- Front label of a hand control: it frames display and keys, and lies on the case's face.
- Case outline, from the head end: 107 mm wide for 68 mm, narrowing to 66 mm at 92 mm, 170 mm long, with 14 mm corner radii. The flat face begins 4.7 mm inside this outline.
- Display: a flush, glued-in lens of 23 × 71 mm, long side across, centred 32 mm from the head end. Visible area 17 × 65 mm.
- Eight round keys, 91, 105, 119 and 133 mm from the head end, 9 mm to each side of the middle. Seven are 9 mm across; stop, in the last row, on the right as seen from the front with the head end up, is 13 mm.
- The key tops stand 1.5 mm above the face and must stay easy to press.
- Fingers and disinfectant, daily.
- 1,500 a year.

The label must stay stuck, leave the keys free and stand wiping. I die-cut it from 0.5 mm polycarbonate sheet: a steel-rule die is cheap at this volume and cuts the outline and all openings in one stroke.

Its edge runs 7 mm inside the case outline, about 2.3 mm in from where the face begins to curve, so the edge isn't bent and won't peel there.

The window is 17 × 65 mm. It overlaps the lens by 3 mm all round, hides the lens's glued border and helps to hold it down.

Each key opening is 1 mm wider than its key, so nothing rubs. That still leaves a 2 mm web between the stop key's opening and the next one, the narrowest in the sheet. At 0.5 mm thickness the keys stand 1 mm proud and can be found by touch.

The model, in build123d:

```python
"""Control overlay."""

from build123d import *

PENDANT_L = 170
OVERLAY_T = 0.5
HEAD_HALF, HEAD_L, GRIP_HALF, WAIST_L = 53.5, 68, 33, 92
DISPLAY_X = -32
DISPLAY_WINDOW = (17, 65)
KEYS_X = -112
KEY_D = 9
STOP_KEY_D = 13
KEYS = [(x, y) for x in (21, 7, -7, -21) for y in (-9, 9)]
KEY_NAMES = ["flexion", "extension", "pause", "speed", "more", "less", "stop", "start"]
KEY_SPOTS = [(KEYS_X + x, y) for x, y in KEYS]
KEY_SIZES = [STOP_KEY_D if name == "stop" else KEY_D for name in KEY_NAMES]


def pendant_plan(inset):
    half = [(0, HEAD_HALF), (-HEAD_L, HEAD_HALF), (-WAIST_L, GRIP_HALF), (-PENDANT_L, GRIP_HALF)]
    with BuildSketch(mode=Mode.PRIVATE) as plan:
        Polygon(*half, *[(x, -y) for x, y in half[::-1]], align=None)
        fillet(plan.vertices(), 14)
        if inset:
            offset(amount=-inset)
    return plan.sketch


with BuildPart() as overlay:
    with BuildSketch():
        add(pendant_plan(7))
        with Locations((DISPLAY_X, 0)):
            RectangleRounded(*DISPLAY_WINDOW, 1.5, mode=Mode.SUBTRACT)
        for spot, d in zip(KEY_SPOTS, KEY_SIZES):
            with Locations(spot):
                Circle(d / 2 + 0.5, mode=Mode.SUBTRACT)
    extrude(amount=OVERLAY_T)

result = overlay.part
```
